- Job: bearing between a drone's folding arm and its hinge pin, at the end where a spring pushes the arm against the frame's lug.
- Datum: the end face of the arm's aluminium barrel. A Ø5.7 mm bore runs 1.5 mm into it, down to the seat of a coil spring, which must stay clear.
- The frame's lug, of glass-filled nylon, stands 0.5 mm outside that face. The pin is Ø3.96 mm.
- Thrust: 79 N with the arm open, 143 N at the stiffest point of the swing.
- Radial load: about 52 N, from 5 N of rotor thrust at 141 mm shared by two bearings 13.5 mm apart.
- Motion: up to 116° by hand, a few times a day. Dust, little grease.
- 20,000 a year.

This is a slow joint with high pressure and poor lubrication, between cast aluminium and a steel pin. Phosphor bronze runs well on steel in those conditions, and a small round part like this is turned from bar.

A Ø4 mm bore gives the pin 0.04 mm of clearance while the bush is loose. Pressing it in closes the bore by about 0.01 mm, which leaves 0.03 mm. The body is Ø5.724 mm, 0.024 mm over its seat, so it presses in and stays; a short taper at its inner end starts it straight. It ends flush with the spring's seat.

A Ø8 mm flange, 0.5 mm thick, fills the gap to the lug, so the barrel's end never rubs on the lug. Its contact with the lug is 38 mm², which makes 143 / 38 = 3.8 MPa. The radial load spreads over 4 x 2 mm: 52 / 8 = 6.5 MPa. Both are low for bronze, and 3.8 MPa is low for the lug's nylon too.

CAD program (CadQuery, mm):

```python
"""Hinge bush. z counts from the middle of the arm's barrel: its end face is at z = 7.5, and the lug lies beyond it, from z = 8."""

import cadquery as cq

BARREL_HALF = 7.5
PIN_D = 4
THIN_LUG = (8, 10.5)
SPRING_SEAT = 6
BUSH_D, BUSH_FLANGE_D = 5.7, 8

r, fit = PIN_D / 2, BUSH_D / 2 + 0.012

# profile of (radius, z), revolved about z
result = (
    cq.Workplane("XZ")
    .polyline([
        (r, SPRING_SEAT),
        (fit - 0.2, SPRING_SEAT),
        (fit, SPRING_SEAT + 0.3),
        (fit, BARREL_HALF),
        (BUSH_FLANGE_D / 2, BARREL_HALF),
        (BUSH_FLANGE_D / 2, THIN_LUG[0]),
        (r, THIN_LUG[0]),
    ])
    .close()
    .revolve(360, (0, 0, 0), (0, 1, 0))
)
```
